Eight small brackets hold a thin closed skirt round the foot of an indoor robot, which makes 1,600 a year. The skirt's inside has a radius of 263 mm and stands on the bottom plate; at each bracket an M5 screw comes through it from outside, 18 mm above the plate, and the plate has an M5 thread at a radius of 246.75 mm. A light strip's lip hangs behind the skirt from 39 mm above the plate upward, nobody can reach behind the skirt once it is on, and the load is the skirt and strip, under 1 kg in all, plus the odd knock from a foot.

With so little load, a plain angle will do: 3 mm S235, 20 mm wide, laser-cut, folded once and zinc-plated. Its leg is 27 mm high, which leaves 12 mm below the light strip's lip.

The skirt closes off the back of the leg, so the nut must be captive. The leg has a 6.4 mm hole for a self-clinching M5 nut, pressed in from the inner side.

The foot runs 26 mm inward and has a slot of 7.5 x 5.5 mm pointing at the robot's axis. The leg's face is set at a radius of 262.75 mm, 0.25 mm short of the skirt. The slot lets each bracket move in or out by 1.25 mm, so the screws need not pull a rolled ring out of round.

The part in build123d (millimetres):

```python
"""Skirt bracket. Origin on the plate's top, in the leg's outer face (radius 262.75); x points outward from the robot's axis.

PLATE_Z (the plate's underside), CHASSIS_Z (its top) and SKIRT_SCREW_Z are heights above the floor.
"""

from build123d import *

DOWN = (Align.CENTER, Align.CENTER, Align.MAX)
CLEAR = {3: 3.4, 4: 4.5, 5: 5.5, 6: 6.6, 8: 9}  # ISO 273 medium
CLINCH = {4: (5.4, 7.9, 2), 5: (6.4, 8.7, 2), 6: (8.7, 11, 4)}  # self-clinching nuts: shank, body, height
SLOT_L = 7.5  # slots for M5 that take up the scatter of folded pieces
PLATE_T = 5
PLATE_Z = 33
CHASSIS_Z = PLATE_Z + PLATE_T
SKIRT_SCREW_Z = 56
STEEL_T = 3
BRACKET_W = 20
SKIRT_FOOT, SKIRT_LEG, SKIRT_FOOT_HOLE = 26, 27, 16
HALF = STEEL_T / 2
SKIRT_LINE = [(-SKIRT_FOOT, HALF), (-HALF, HALF), (-HALF, SKIRT_LEG)]


def folded(line, t, radius=None):
    """The section of a strip of thickness t that is folded along a middle line."""
    with BuildSketch() as section:
        with BuildLine():
            FilletPolyline(*line, radius=(radius or t) + t / 2)
        trace(line_width=t)
    return section.sketch


def bore(plane, points, d, depth):
    """Holes that go from a plane into the piece that is being built."""
    with Locations(plane), Locations(*points):
        Cylinder(d / 2, depth, align=DOWN, mode=Mode.SUBTRACT)


with BuildPart() as bracket:
    with BuildSketch(Plane.XZ):
        add(folded(SKIRT_LINE, STEEL_T))
    extrude(amount=BRACKET_W / 2, both=True)
    with BuildSketch(), Locations((-SKIRT_FOOT_HOLE, 0)):
        SlotOverall(SLOT_L, CLEAR[5])
    extrude(amount=STEEL_T, mode=Mode.SUBTRACT)
    bore(Plane.YZ, [(0, SKIRT_SCREW_Z - CHASSIS_Z)], CLINCH[5][0], STEEL_T)

result = bracket.part
```
